Ten steel plates that split the arcs of a 690 V switch stand in a fan between two insulating sides, 22 mm apart, and this part is either side. All distances are from the shaft: the plates point at it, from 10.5 to 28.9 degrees above and below level in steps of 4.6, with tabs 1.6 × 0.91 mm at 33 and 45 mm, and a 1 mm thick outer wall at 54.3 mm has tabs 3.5 mm long at shaft height and 24 mm above and below. The assembled chute is pushed from outside into a window 42.8 mm high and 25.2 mm wide, in a housing wall that runs from 32 to 36 mm, and must stay there by itself, clear a 29.6 mm rotor and end before the cabinet's back plate at 71.5 mm; 600,000 are needed a year.

Since it stands beside the arc and must insulate the plates from each other, the cheek is 1 mm GPO-3, a glass-polyester laminate that insulates and stands heat. It is routed, which leaves no charred edge to conduct. At 600,000 a year punching would be quicker and is the first saving to look for.

The inner part is 42.2 mm high and enters the window; the outer part is 57 mm high, and its shoulders stop against the housing face. Two fingers, 1.8 mm thick and 15.7 mm long, end in barbs that catch 0.6 mm behind the window's edges. Going in, they bend by that amount into 1.3 mm slits. The strain is 1.5 × 1.8 × 0.6 / 15.7² = 0.7 %, which the laminate can take.

The plate slots are 2.2 × 1.2 mm and the wall slots 5.3 × 1.2 mm. Their ends are round from the cutter, so they are longer than the square tabs. A hollow in the inner edge clears the rotor by about 1.4 mm. The outline is symmetrical, so one shape serves both sides.

The model, in CadQuery:

```python
"""Chute cheek."""

import cadquery as cq

RUN = 0.3
DEPTH = 72
ROOM_W = 64
WINDOW_H = 42.8
CHUTE_H = 57
CHUTE_D = 45
CHUTE_OUT = 56
LAMINATE = 1
ROUTED_R = 0.6
WALL_AT, WALL_TAB, WALL_TABS = 54.3, 3.5, (-24, 0, 24)
FINGER_W, FINGER_ROOT, SLIT, BARB, BARB_L = 1.8, 16, 1.3, 0.6, 5
RELIEF_R, RELIEF_W, RELIEF_SPAN = 16.5, 12, 24  # clears the rotor
FAN_FROM, FAN_STEP, FAN_PLATES = 10.5, 4.6, 5  # one fan of plates at each break
SPLITTER_ANGLES = [side * (FAN_FROM + FAN_STEP * k) for side in (1, -1) for k in range(FAN_PLATES)]
TAB_W = 1.6
TAB_AT = (33, 45)


def both_ends(half):
    return [(x, -y, r) for x, y, r in reversed(half)] + half


def outline(corners):
    plate = sheet.polyline([c[:2] for c in corners]).close().extrude(LAMINATE)
    for x, y, r in corners:
        plate = plate.edges(cq.selectors.NearestToPointSelector((x, y, 0))).fillet(r)
    return plate


CHEEK_IN, CHEEK_TOP = CHUTE_OUT - CHUTE_D, WINDOW_H / 2 - RUN
FINGER_END, FINGER_LOW = ROOM_W / 2 - RUN, CHEEK_TOP - FINGER_W
CHEEK_CORNERS = both_ends([(CHUTE_OUT, CHUTE_H / 2, 0.5), (DEPTH / 2, CHUTE_H / 2, 0.5), (DEPTH / 2, CHEEK_TOP, ROUTED_R), (FINGER_END + SLIT, CHEEK_TOP, 0.3),
                           (FINGER_END + SLIT, FINGER_LOW - SLIT, ROUTED_R), (FINGER_ROOT, FINGER_LOW - SLIT, ROUTED_R), (FINGER_ROOT, FINGER_LOW, ROUTED_R),
                           (FINGER_END, FINGER_LOW, 0.3), (FINGER_END, CHEEK_TOP + RUN + BARB, 0.2), (FINGER_END - BARB_L, CHEEK_TOP, 2), (CHEEK_IN, CHEEK_TOP, 2),
                           (CHEEK_IN, RELIEF_SPAN / 2, 1), (RELIEF_R, RELIEF_W / 2, 8)])
TAB_SLOT, WALL_SLOT = TAB_W + 2 * RUN, WALL_TAB + 2 * (ROUTED_R + RUN)

sheet = cq.Workplane("XY", origin=(0, 0, -LAMINATE / 2))

cheek = outline(CHEEK_CORNERS)
for angle in SPLITTER_ANGLES:
    cheek = cheek.cut(
        sheet.transformed(rotate=(0, 0, angle))
        .pushPoints([(r, 0) for r in TAB_AT])
        .slot2D(TAB_SLOT, 2 * ROUTED_R)
        .extrude(LAMINATE)
    )
cheek = cheek.cut(
    sheet.pushPoints([(WALL_AT, y) for y in WALL_TABS])
    .slot2D(WALL_SLOT, 2 * ROUTED_R, 90)
    .extrude(LAMINATE)
)

result = cheek
```
